We need the top surface of an exhibition figure's platform, 20 a year. Measure from the upright axis on which the figure's waist turns, midway across the platform, with y toward the back and heights from the floor.

It is welded inside a sheet skirt whose inner faces lie at x = ±233 and y = -238, with front corners of radius 58. It rests on six pillars with M4 threads, tops at 89, at (±186, -126), (±48, -168) and (±186, 28). Behind, a housing's lid begins at y = 224, 177 high; close the gap up to it.

Two leg posts are lowered through the deck at (±98, 18), each with a welded foot of 60 x 100, corners R10. Shoes cover these places later. Levelling feet at (±211, -170) are turned from above with a 5 mm hexagon key.

Of the figure it carries only the shoes, and now and then 300 N from a knee or toolbox. Nothing may stand proud. Indoor use, black.

One sheet can be both the floor and the step up to the lid, so I laser-cut it from 3 mm steel and bend the rear edge up to 177, with an inside radius of 3. That saves a weld across the most visible corner.

The worst patch is the strip between the two post openings, 134 mm wide. It spans 392 mm from the front pillars to the step, so 300 N gives 29 N m over 201 mm³, or 146 MPa, which S235 bears. The sheet around the openings lowers it further.

The outline follows the skirt's inner faces, so the deck locates itself for welding. The openings for the posts are 62 x 102 with R11 corners, 1 mm clear of the feet all round. The six screw holes are 4.5 mm and countersunk to 9, which sinks the heads. Two 8 mm holes let the key through to the levelling feet. Powder coat follows after welding.

CAD program (FreeCAD, mm):

```python
"""Deck."""

import FreeCAD as App
import Part
from FreeCAD import Vector

DECK_Z = 92
LEG_X, LEG_Y = 98, 18
X = Vector(1, 0, 0)
Z = Vector(0, 0, 1)


def rod(d, start, way, length):
    return Part.makeCylinder(d / 2, length, Vector(*start), way)


def level(points, z):
    return [(x, y, z) for x, y in points]


def rounded(w, h, r, x, y, height):
    """A block centred on x and y, with its upright edges rounded."""
    block = Part.makeBox(w, h, height, Vector(x - w / 2, y - h / 2, 0))
    return block.makeFillet(r, [e for e in block.Edges if e.BoundBox.ZLength > height / 2])


def edges_at(shape, centres):
    return [e for e in shape.Edges if any(e.CenterOfMass.distanceToPoint(c) < 1e-4 for c in centres)]


FLANGE_W = 60
FLANGE_L = 100
CLEAR = {2: 2.4, 2.5: 2.9, 3: 3.4, 4: 4.5, 5: 5.5, 6: 6.6, 8: 9, 10: 11}

BASE_W = 470
BASE_FRONT = -240
BASE_R = 60
SKIRT_T = 2
DECK_T = 3
STEP_Y = 224
STEP_Z = 177
PILLARS = [(s * x, y) for s in (1, -1) for x, y in ((186, -126), (48, -168), (186, 28))]
FOOT_X = 211
FEET = {"Levelling foot": (-170, 70), "Long levelling foot": (400, 200)}
KEY_HOLE = 8


def feet(name):
    return [(s * FOOT_X, FEET[name][0]) for s in (1, -1)]


half, low = BASE_W / 2 - SKIRT_T, DECK_Z - DECK_T
front = BASE_FRONT + SKIRT_T

# Bent sheet, drawn in y and z
profile = [(front, low), (STEP_Y + DECK_T, low), (STEP_Y + DECK_T, STEP_Z), (STEP_Y, STEP_Z), (STEP_Y, DECK_Z), (front, DECK_Z)]
points = [Vector(-half, y, z) for y, z in profile]
deck = Part.Face(Part.makePolygon(points + points[:1])).extrude(X * (2 * half))
deck = deck.makeFillet(2 * DECK_T, edges_at(deck, [Vector(0, STEP_Y + DECK_T, low)]))
deck = deck.makeFillet(DECK_T, edges_at(deck, [Vector(0, STEP_Y, DECK_Z)]))

# Front corners
deck = deck.makeFillet(BASE_R - SKIRT_T, edges_at(deck, [Vector(s * half, front, DECK_Z - DECK_T / 2) for s in (-1, 1)]))

# Leg openings
deck = deck.cut([rounded(FLANGE_W + 2, FLANGE_L + 2, 11, s * LEG_X, LEG_Y, 100) for s in (1, -1)])

# Key holes and countersunk pillar holes
deck = deck.cut([rod(KEY_HOLE, p, -Z, DECK_T) for p in level(feet("Levelling foot"), DECK_Z)])
deck = deck.cut([rod(CLEAR[4], p, -Z, DECK_T) for p in level(PILLARS, DECK_Z)])
deck = deck.cut([Part.makeCone(9 / 2, 0, 9 / 2, Vector(*p), -Z) for p in level(PILLARS, DECK_Z)])

result = deck.removeSplitter()
Part.show(result)
```
